The wearer of an exoskeleton stands on this plate, which passes his weight to two load cells above the sole. Datum: below the ankle, on the foot's centre line; x forward, in mm.
- Load cells: 42 across, centred at x = −40 and 175. Each takes two M6 screws from above, 13 before and behind its centre.
- A shoe binding lies on top, held by M4 screws into this plate at x = −75, 67.5, 149 and 252.
- Stay within the binding's sole: x = −97 to 264, about 98 wide at the heel and 124 at the ball.
- A 90 kg wearer puts 900 N on heel or ball; on tiptoe it acts at x = 225.
- Wet floors, grit and oil.
- Left and right feet; ten plates a year.

I make the outline symmetrical about the centre line, so one plate fits either foot. It is flat 6061-T6, 5 mm thick, cut by laser with the edges broken. There is nothing to bend, and 5 mm gives the M4 screws enough thread.

The plate is 357 mm long, widens toward the ball and stays just inside the binding. Heel and ball rest almost directly over the load cells, so with the foot flat little bending arises between them. Three windows with 10 mm corners take out weight there and ahead of the toe cell.

Tiptoe loads the front window. Its edge is 20 mm behind the force, giving 18 N m. The two strips beside the window are together about 54 mm wide, so the stress is 18,000 / (54 × 5² / 6) = 80 MPa, well below yield.

Tiptoe also tips the plate over the toe cell, with 900 N × 50 mm = 45 N m. If the cell resists none of this, the plate carries it back to the heel cell, 215 mm behind. At x = 130, beside the middle window, 45 × 170 / 215 = 35.6 N m is left on two strips together 52 mm wide: 35,600 / (52 × 5² / 6) = 164 MPa. This is the plate's highest stress. 6061-T6 yields at 240 MPa, so the plate holds by a factor of 1.46.

The cell screws pass through 6.6 mm holes.

CAD program (build123d, mm):

```python
"""Foot plate."""

import math
from build123d import *

FOOT_PLATE = 5
LOAD_CELLS, CELL_SCREW = [-40, 175], 13
FOOT_HOLES = [(x + way * CELL_SCREW, 0) for x in LOAD_CELLS for way in (-1, 1)]
BINDING_SCREWS = [(x, 0) for x in (-75, 67.5, 149, 252)]
FOOT_WINDOWS = [(-5, 60, -25, 25, 10), (75, 140, -27, 27, 10), (205, 240, -25, 25, 10)]
FOOT_OUTLINE = [(-95, -42, 36), (70, -44, 200), (165, -58, 120), (262, -48, 45), (262, 48, 45), (165, 58, 120), (70, 44, 200), (-95, 42, 36)]  # from the ankle


def outline(corners):
    """A face through corners (x, y, radius)."""
    points, arcs = [Vector(c[0], c[1]) for c in corners], []
    for k, here in enumerate(points):
        back, on, radius = (points[k - 1] - here).normalized(), (points[(k + 1) % len(points)] - here).normalized(), corners[k][2]
        half = math.acos(max(-1, min(1, back.dot(on)))) / 2
        run = radius / math.tan(half)
        arcs.append((here + back * run, here + (back + on).normalized() * (radius / math.sin(half) - radius), here + on * run) if radius else (here, None, here))
    return closed(arcs)


def closed(arcs):
    edges = []
    for (first, middle, last), following in zip(arcs, arcs[1:] + arcs[:1]):
        if middle is not None:
            edges.append(Edge.make_three_point_arc(first, middle, last))
        if (following[0] - last).length > 1e-6:
            edges.append(Edge.make_line(last, following[0]))
    face = Face(Wire(edges))
    return face if face.normal_at().Z > 0 else -face


def oblong(x0, x1, y0, y1, radius=0):
    return outline([(x0, y0, radius), (x1, y0, radius), (x1, y1, radius), (x0, y1, radius)])


def pad(face, z0, z1, on=Plane.XY, mode=Mode.ADD):
    extrude(on.offset(z0).location * face, z1 - z0, dir=on.z_dir, mode=mode)


def pocket(face, z0, z1, on=Plane.XY):
    pad(face, z0, z1, on, Mode.SUBTRACT)


def turned(profile, points=((0, 0),), on=Plane.XY, mode=Mode.ADD):
    """Revolves a profile of (radius, height) about the plane's normal at each point."""
    solid = Solid.revolve(Face(Wire.make_polygon([(r, 0, z) for r, z in profile])), 360, Axis.Z)
    add([on.location * Pos(*point) * solid for point in points], mode=mode)


def drill(points, d, z0, z1, on=Plane.XY):
    turned([(0, z0), (d / 2, z0), (d / 2, z1), (0, z1)], points, on, Mode.SUBTRACT)


with BuildPart() as plate:
    pad(outline(FOOT_OUTLINE), 0, FOOT_PLATE)
    drill(FOOT_HOLES, 6.6, 0, FOOT_PLATE)
    drill(BINDING_SCREWS, 4, 0, FOOT_PLATE)
    for window in FOOT_WINDOWS:
        pocket(oblong(*window), 0, FOOT_PLATE)

result = plate.part
```
